- Guides a robot arm's cables through a joint and keeps them off the motor shaft.
- Datum: the joint's output face, z = 0, rear positive.
- Held in the output cover: socket Ø13.12 from z = 1.8 to 4.8; the cover's own bore is Ø12. Turns with it at up to 59 rpm.
- Passes through rotating parts with a Ø13.75 bore, from z = 7 to 61.3, at up to 5,960 rpm. It must not touch them.
- Runs in an acetal bush, bore Ø13.3, from z = 62.5 to 69.2.
- Must end inside the joint's rear face, at z = 77.5.
- Cables need at least 10 mm clear, and no sharp edge at either end.
- Dry, up to about 80 °C. 1,500 pieces a year.

Drawn 6063 tube of 13 × 0.5 mm already has the section I want, so it is only sawn, faced and chamfered. The 12 mm bore continues the cover's bore without a step. The outside leaves 0.06 mm all round for adhesive in the socket and 0.375 mm to the fast shaft. The bush allows only 0.15 mm, so the tube meets the bush before the shaft.

At 72.7 mm long it ends 3 mm under the rear face, out of reach of knocks. Both ends have 0.15 mm chamfers inside and out, for the cables and for entering the bush.

At 59 rpm the surface slides at π × 0.013 × 59/60 = 0.04 m/s. That is slow, but bare aluminium would still score, so the tube is anodised.

The model, in CadQuery:

```python
"""Output tube, rear end up. Its z = 0 is the tube's front end on the socket's floor, 1.8 mm behind the joint's output face."""

import cadquery as cq

BORE_D = 12
OUTPUT_PROUD = 7  # output face to fixed face
FRONT_RING_L, REAR_RING_L, FLANGE_L = 8.5, 5, 1.5  # output bearing's outer ring, the ring behind it, flexspline flange
MOTOR_L, BRAKE_L, COVER_L = 20, 20, 15.5
Z_SPLIT = OUTPUT_PROUD + FRONT_RING_L
Z_FLANGE = Z_SPLIT + REAR_RING_L
Z_MOTOR = Z_FLANGE + FLANGE_L
Z_BRAKE = Z_MOTOR + MOTOR_L
Z_COVER = Z_BRAKE + BRAKE_L
Z_REAR = Z_COVER + COVER_L
TUBE_D, TUBE_EDGE = 13, 0.15
Z_TUBE = 1.8  # floor of the tube's socket
TUBE_SUNK = 3  # under the rear face
TUBE_L = Z_REAR - TUBE_SUNK - Z_TUBE

result = (
    cq.Workplane("XY")
    .circle(TUBE_D / 2)
    .circle(BORE_D / 2)
    .extrude(TUBE_L)
    .edges("%CIRCLE")
    .chamfer(TUBE_EDGE)
)
```
